- A lifting fork carries rotors on two parallel beams, one on each side of a belt conveyor. This part ties the beams together under the conveyor, close to their ends.
- Datum: the conveyor's centre line and the deck, with the fork down.
- Beams: 30 mm wide, 200 mm between centres, undersides 180 mm up.
- Below, the carriage's top is at 46 mm.
- The fork rises 75 mm, then travels 750 mm along the conveyor. Between the beams it must pass the conveyor's frame, 120 mm wide, and an end stop, 156 mm wide, both from 193 mm up. Between those two, screw heads stand 159 mm across, 213 mm up. The belt's lower run is 178 mm up where the part stands when it rises.
- Each beam has its own air cylinder, 1,180 N, 475 mm along the beam from the tie, and a guide post that keeps the beam level. If one sticks, the other pushes on its beam alone.
- Quantity: 12 a year.

The tie has to go round the conveyor, so it is a U: a bar below and a leg up to each beam. Laser-cut from 20 mm mild steel plate it is one flat piece, welded under the beams.

The legs are 30 mm wide like the beams, which leaves 170 mm between them and 7 mm on each side of the end stop, 5.5 mm at the screw heads. The bar is 35 mm deep and starts at 58 mm, 12 mm above the carriage.

If one cylinder sticks, 1,180 N × 100 mm = 118 N·m bends the frame. The guide posts take the tilt along the beams. The legs are the weakest section: 20 × 30² / 6 = 3,000 mm³, so 39 MPa. The inner corners have a 10 mm radius.

The tight spot is above the bar. Raised, its top edge reaches 93 + 75 = 168 mm, 10 mm below the belt's lower run. A bar 45 mm deep would reach 178 mm, which is where the belt runs: there would be no gap even to a taut belt, and a sagging one would rub. At 35 mm deep the bar has 20 × 35² / 6 = 4,083 mm³, so 29 MPa, still less than in the legs. The 10 mm gap must be tried with the belt tensioned.

The part in build123d (millimetres):

```python
"""Lift yoke. Ties the two beams together under the conveyor."""

from build123d import *

DECK = 820  # top of the deck above the floor
LINE_Z = 1060
CUT = Mode.SUBTRACT


def span(size):
    """From and to; a single number is a width about zero."""
    return sorted(size) if isinstance(size, tuple) else (-size / 2, size / 2)


def block(xs, ys, zs, mode=Mode.ADD):
    (x0, x1), (y0, y1), (z0, z1) = span(xs), span(ys), span(zs)
    with Locations((x0, y0, z0)):
        Box(x1 - x0, y1 - y0, z1 - z0, align=Align.MIN, mode=mode)


def outline(*corners):
    """A sketch through corners (u, v) or (u, v, radius)."""
    with BuildSketch() as sketch:
        Polygon(*[corner[:2] for corner in corners], align=None)
        for u, v, radius in (corner for corner in corners if len(corner) == 3):
            vertex = sketch.vertices().sort_by_distance((u, v, 0))[0]
            fillet(vertex, radius)
    return sketch.sketch


def rounded(us, vs, radius):
    (u0, u1), (v0, v1) = span(us), span(vs)
    return outline((u0, v0, radius), (u1, v0, radius), (u1, v1, radius), (u0, v1, radius))


def prism(plane, sketch, along, mode=Mode.ADD):
    """Extrudes a sketch on Plane.XY, XZ or YZ between two values of the third coordinate."""
    start, end = span(along)
    way = Vector(*(abs(c) for c in plane.z_dir))
    extrude(Pos(way * start) * (plane * sketch), amount=end - start, dir=way, mode=mode)


SEAT_Z = LINE_Z - DECK
RUNNER_H = 30
CARRIAGE_TOP = RUNNER_H + 16
BEAM_X = 100
BEAM_W = 30
BEAM_Z = (SEAT_Z - 60, SEAT_Z - 20)
BEAM_END = 2050

low = CARRIAGE_TOP + 12
with BuildPart() as yoke:
    block(2 * BEAM_X + BEAM_W, (BEAM_END - 25, BEAM_END - 5), (low, BEAM_Z[0]))
    prism(Plane.XZ, rounded(2 * BEAM_X - BEAM_W, (low + 35, SEAT_Z), 10), (BEAM_END - 25, BEAM_END), CUT)  # raised, the bar stays 10 below the belt

result = yoke.part
```
